Under each end of a warning triangle's stand, an ABS block holds two wire legs in sockets that are open below. A cap must close them and hold each leg open.

Datum: the block's lower face, midway between the legs and below their knees; x outboard, y up, z forward.

- Block outline: x -29 to 17.5, z ±14, outboard corners R8. From x = 3 outward its edge is stepped back 1.6 mm and up 1 mm.
- Flat lands for fixing, 3.2 mm wide, on z = 0: x -24 to -8 and 5.8 to 15.2.
- Knees at y 3.1, z ±4.1; wire 6 mm. The legs fold inboard, about axles that lean 10° outboard toward the top. Open, the front leg points 15° outboard of z and drops 13°; the rear leg mirrors this at 11° and 12°.
- The triangle's weight closes a leg with 0.2 N m; hold more, yet let a hand fold it.
- A passing leg pries with 40 N.
- -40 to +60 °C.
- 600,000 a year, one shape for both ends.

The block is ABS, so the cap is too, and the two can be welded ultrasonically. The welds lie only on the middle lands. The block's mould gives these their energy directors, ridges 1.4 mm wide that stand 0.4 mm proud in flash traps, so the cap stays flat there. Each side of the 2.6 mm plate is then free to spring, and that makes the detent without another piece.

On each side a ramp leads to a lip that stands 0.75 mm in the leg's way, 12° before its open position. The ramp itself falls 2° outboard, but the leg drops faster as it opens. The leg pushes the side down, passes, and drops into a round seat. The estimated hold is 0.3 to 0.5 N m, to be confirmed on samples.

At the cap's edge the dropping wire reaches about 2.3 mm below the block's face, which would leave 0.3 mm of plate. A bulge with a 2 mm wall therefore runs under each seat.

A rim 1.5 mm wide and 1 mm high fits the block's step with 0.1 mm of play and locates the cap for welding. It is parted by 7 mm in the middle, so that it does not tie the two sides together. Nothing is undercut, so a two-plate mould makes it.

The model, in CadQuery:

```python
"""End cap, drawn in its place at the right end of the stand.

The origin is the triangle's, not the brief's datum, which lies here at x 207.5, y -37.6, z 0. The axes point the same way.
"""

import math
import cadquery as cq

WALL = 2
DRAFT = 1
SIDE = 480  # the triangle's side; here only the length of the cut that parts the rim
END_X, END_R, DEPTH = 225, 8, 14
BLOCK_X = 210.5
SEAM_Y = -36.6
CAP_X, CAP_Y, CAP_T, CAP_RIM, CAP_NOTCH = 178.5, -37.6, 2.6, 1.5, 7
LIP, LIP_ANGLE, WING_FALL = 0.75, 12, (2, 6)  # so far into the leg's way, so far before its seat, on a ramp that falls along and across
WIRE = 6
AXLE_X, AXLE_Z, LEG_Y, LEG_Z = 207.5, 4.1, -34.5, 8.5  # the axles stand deep in the block, 10 from their seats
AXLE_LEAN = 10  # they lean outward, so the feet drop as the legs open
CRANK_X = 25
CRANKED_OPEN, STRAIGHT_OPEN = 97, 93  # with these all four feet stand level
LEAN = math.radians(AXLE_LEAN)
KNEE = cq.Vector(AXLE_X, LEG_Y, AXLE_Z)


def turn(axis, angle):
    """A turn about an axis through the origin."""
    return cq.Location(cq.Vector(0, 0, 0), cq.Vector(*axis), angle)


AXLE = cq.Location(KNEE) * turn((0, 0, 1), -AXLE_LEAN) * turn((1, 0, 0), -90)  # Z is the front right leg's axle
KINK = math.degrees(math.atan2(LEG_Z - AXLE_Z, CRANK_X * math.cos(LEAN)))  # between a leg's root and its run


def level(y):
    """A workplane across the stand: its normal is -Y, its own y is Z."""
    return cq.Workplane("XZ", origin=(0, y, 0))


def end_plan(start, inset=0):
    """An end of the stand, seen from below."""
    x, z = END_X - inset, DEPTH - inset
    return (
        cq.Sketch()
        .polygon([(start, -z), (x - 0.3, -z), (x, 0), (x - 0.3, z), (start, z), (start, -z)])
        .vertices("not (<X or >X)")
        .fillet(END_R - inset)
        .reset()
    )


def root_plane(angle):
    """Across the root of the front right leg, opened so far; its own x points down."""
    way = cq.Plane(AXLE * turn((0, 0, 1), 180 + KINK + angle) * turn((0, 1, 0), 90 + AXLE_LEAN)).zDir
    return cq.Plane(KNEE, way.cross(way.cross(cq.Vector(0, 1, 0))), way)


def seat(angle, wall=0):
    """The bed in the cap for a front leg that is open so far, or the bulge round it."""
    return cq.Workplane(root_plane(angle)).circle(WIRE / 2 + wall).extrude(DEPTH)


def under_leg(angle):
    """The room over the cap for a front leg that opens so far: a ramp, its lip and the seat."""
    lip = root_plane(angle - LIP_ANGLE)
    crest = lip.origin + lip.zDir * ((DEPTH - AXLE_Z) / lip.zDir.z) + lip.xDir * (WIRE / 2 - LIP)
    ramp = cq.Plane(cq.Location(crest) * turn((1, 0, 0), WING_FALL[1] - 90) * turn((0, 1, 0), WING_FALL[0]))
    beyond = cq.Workplane(root_plane(angle)).box(100, 100, 100, centered=(True, False, True))
    return (
        cq.Workplane(ramp)
        .moveTo(5 - 35, -1)
        .rect(35, DEPTH - 1, centered=False)
        .extrude(3)
        .cut(beyond)
        .union(seat(angle, 0.05))
    )


def both_sides(feature, *sizes):
    """A feature of the right end, for the cranked leg in front and for the straight one behind."""
    return feature(CRANKED_OPEN, *sizes).union(feature(STRAIGHT_OPEN, *sizes).mirror("XY"))


bulges = both_sides(seat, WALL).intersect(
    level(CAP_Y - 1).placeSketch(end_plan(CAP_X, 0.05)).extrude(2 * CAP_T, taper=DRAFT)
)

# the end's rim, parted in the middle so that each side can spring
rim_height = SEAM_Y - CAP_Y
rim = (
    level(SEAM_Y)
    .placeSketch(end_plan(BLOCK_X + 1))
    .extrude(rim_height)
    .cut(level(SEAM_Y).placeSketch(end_plan(AXLE_X, CAP_RIM)).extrude(rim_height))
    .cut(level(SEAM_Y).rect(SIDE, CAP_NOTCH).extrude(rim_height))
)

# a notch at each end
notches = (
    level(CAP_Y - CAP_T)
    .pushPoints([(END_X, 0), (CAP_X - 1, 0)])
    .rect(2 * WALL, CAP_NOTCH)
    .extrude(-CAP_T / 2)
)

cap = (
    level(CAP_Y)
    .placeSketch(end_plan(CAP_X))
    .extrude(CAP_T)
    .faces("<Y")
    .edges("not <X")
    .fillet(1.2)
    .union(bulges)
    .union(rim)
    .cut(both_sides(under_leg))
    .cut(notches)
)

result = cap
```
